The gripper of a carton-stacking robot has a shallow vacuum chamber closed by a flat lid. The joint between them must be airtight.

Positions are from the middle of the joint.
- Block and lid are both 125 × 235 mm, flat and smooth, with no groove in either.
- The chamber's mouth is 105 × 215 mm with 10 mm corner radii. It must stay fully open.
- Ten M4 screws join the two, at 57.5 mm either side across the width and at 0, ±80 and ±110 mm along the length.
- Vacuum: 70 kPa below the room's pressure. The lid also carries a 25 kg carton.
- The lid comes off for cleaning, and the seal is used again.
- Compressed air may bring traces of oil.
- 150 a year.

With no groove on either side, a round cord would have nothing to hold it. A flat seal on the 10 mm rim places itself by the screws, so it goes back in the same position after cleaning.

It is NBR, which stands traces of oil, laser-cut from 1.5 mm sheet. Pressed down to about 1.2 mm, it fills small scratches. The outline, 125 × 235 mm, is that of block and lid. The window is 107.5 × 217.5 mm with 11.25 mm corner radii, so its edge lies 1.25 mm back from the chamber's mouth all round. Rubber keeps its volume: with a window as small as the mouth, the 10 mm rim would spread to 12.5 mm when pressed, and about 1.25 mm of it would hang into the mouth on every side. The seal's 8.75 mm rim spreads by 1.1 mm a side and stays out of the mouth.

The screw holes are 4.5 mm, which leaves 2.75 mm of rubber on their outer side and 1.5 mm on the inner. That inner strip is what seals at each screw. It is as wide as the sheet is thick, and it lies where the screws press hardest.

In use the vacuum helps: over 105 × 215 mm, 70 kPa presses the lid on with about 1.6 kN, far more than the 250 N of the carton that pulls it off.

The model, in FreeCAD:

```python
"""Manifold seal."""

import FreeCAD as App
import Part
from FreeCAD import Vector

MANIFOLD = (125, 235, 34)
MANIFOLD_RIM = 10
SEAL_T = 1.5
SEAL_BACK = 1.25  # from the chamber's mouth to the window's edge: room for the rubber, which spreads when pressed
CUP_PITCH = (42, 40)
LID_SCREWS = [(sx * (MANIFOLD[0] - MANIFOLD_RIM) / 2, y) for sx in (-1, 1) for y in (-110, -2 * CUP_PITCH[1], 0, 2 * CUP_PITCH[1], 110)]
CLEAR = {2.5: 2.9, 3: 3.4, 4: 4.5, 5: 5.5, 6: 6.6, 8: 9, 10: 11, 12: 13.5, 16: 17.5, 20: 22}


def plate(size, t, holes=(), r=2):
    """A flat plate on z = 0 with through holes (x, y, d)."""
    flat = Part.makeBox(size[0], size[1], t, Vector(-size[0] / 2, -size[1] / 2, 0))
    corners = [e for e in flat.Edges if e.BoundBox.ZLength > t / 2]
    flat = flat.makeFillet(r, corners)
    for x, y, d in holes:
        flat = flat.cut(Part.makeCylinder(d / 2, t + 2, Vector(x, y, -1)))
    return flat


CHAMBER_SIZE = (MANIFOLD[0] - 2 * MANIFOLD_RIM, MANIFOLD[1] - 2 * MANIFOLD_RIM)

seal = plate(MANIFOLD[:2], SEAL_T, [(x, y, CLEAR[4]) for x, y in LID_SCREWS], 3)
window = plate([side + 2 * SEAL_BACK for side in CHAMBER_SIZE], SEAL_T, r=10 + SEAL_BACK)
seal = seal.cut(window)

result = seal
Part.show(result)
```
